A light trip bar must release the strong springs of a circuit breaker. The latch stands between them: it holds a sprung cradle and rests on the bar. Sizes are from the latch's pivot, forwards and upwards.

- Pivot pin 3.9 mm, in a gap 2.2 mm wide.
- Cradle pivot at (−2.8, 27.8). Its hook ends 23.4 mm from there, 64° below the forward direction. It pushes forwards at right angles to that line, with up to 230 N.
- Trip bar at (9.2, −14.5). Its plastic finger, 2.4 mm thick, ends 15 mm from there, pointing 65° upwards. The latch stands on that end and also sets the bar's rest position.
- The bar lets go after its finger has moved 1.3 mm backwards. The latch then turns 11° forwards and frees the cradle.
- A return spring of 0.6 mm wire hooks in at (7, 1.9).
- Walls 4.5 mm behind and 4.5 mm below the pivot, the lower one to 5.9 mm in front.
- 200,000 a year.

The job is to turn 230 N at the hook into something a plastic finger can carry. The tip overlaps the hook by 1.5 mm, where the push passes only about 3.6 mm from the pivot. The heel stands on the finger with a mean lever of 14.5 mm. It therefore presses with 230 × 3.6/14.5 = 57 N.

Beside the heel, a lip reaches 2 mm down the finger's front. It stops the bar at rest, so one blanked edge sets the 1.3 mm bite. Behind the heel, a notch 3.6 mm high takes the finger's end as the heel drops 2.9 mm.

The latch is blanked from 2 mm C45, which leaves 0.2 mm of play in its gap. The tip and the hook both have corners of 0.4 mm radius, which leave about 0.54 mm of the 1.5 mm overlap flat. On 0.54 × 2 mm the hook presses with 213 MPa, and it slides there at every trip. The latch is therefore hardened to 48 HRC and polished in the barrel.

The 4 mm bore sits in a hub that clears both walls by 0.3 mm. A 2.5 mm eye takes the spring's hook.

The model, in build123d:

```python
"""Latch. The cradle's hook pushes it open. Its heel stands on the trip bar's finger with under a quarter of that force,
and the lip beside the heel stops the bar, which sets the bite."""

from math import cos, radians, sin
from build123d import *

CUT = Mode.SUBTRACT


def polar(r, angle):
    return Vector(r * cos(radians(angle)), r * sin(radians(angle)))


def turned(point, angle):
    return Vector(point).rotate(Axis.Z, angle)


CRADLE = Vector(40, 70.3)
LATCH = Vector(42.8, 42.5)
CRADLE_T = 2
BORE = 4
HUB = 4.2
HOOK_R = 23.4
HOOK_ANGLE = -64
HOOK_LAP = 1.5
BAR = Vector(52, 28)
FINGER = 15
FINGER_ANGLE = 65
BITE = 1.3
LATCH_EYE = Vector(7, 1.9)


def outline(points, r=0):
    """A polygon with rounded corners. A corner is a point, or (point, its own radius)."""
    corners = [(p, r) if isinstance(p, Vector) or isinstance(p[0], (int, float)) else p for p in points]
    with BuildSketch() as s:
        Polygon(*[Vector(p) for p, _ in corners], align=None)
        for p, radius in corners:
            if radius:
                fillet(s.vertices().sort_by_distance(Vector(p))[0], radius)
    return s.face() if s.face().normal_at().Z > 0 else -s.face()


def rod(at, d, z, mode=Mode.ADD):
    add(Pos(Vector(at) + (0, 0, min(z))) * Solid.make_cylinder(d / 2, abs(z[1] - z[0])), mode=mode)


def pm(half, centre=0):
    return centre - half, centre + half


hub = CRADLE - LATCH
tip = hub + polar(HOOK_R - HOOK_LAP, HOOK_ANGLE)
heel, root, lip, toe = [BAR - LATCH + turned((FINGER - back, side), FINGER_ANGLE)
                        for back, side in ((0, BITE / 2), (0, -BITE / 2), (2, -BITE / 2), (2, -2.7))]
with BuildPart() as p:
    extrude(outline([((-HUB, HUB), 4), ((-HUB, -HUB), 4), ((2, -HUB), 4), ((4.5, -1.7), 2), ((10.4, -1.7), 2), (10.6, 3), (heel.X, 3),
                     (heel, 0.2), (root, 0.15), (lip, 0.4), toe, ((19, 2), 3), ((17.5, 6.2), 3), ((11.5, 6.2), 2),
                     (tip + polar(1.8, HOOK_ANGLE + 75), 0.6), (tip, 0.4), (hub + polar(HOOK_R + 0.8, HOOK_ANGLE), 0.5),
                     ((2.5, HUB - 0.2), 5)], 1), CRADLE_T / 2, both=True)
    rod((0, 0), BORE, pm(CRADLE_T), CUT)
    rod(LATCH_EYE, 2.5, pm(CRADLE_T), CUT)

result = p.part
```
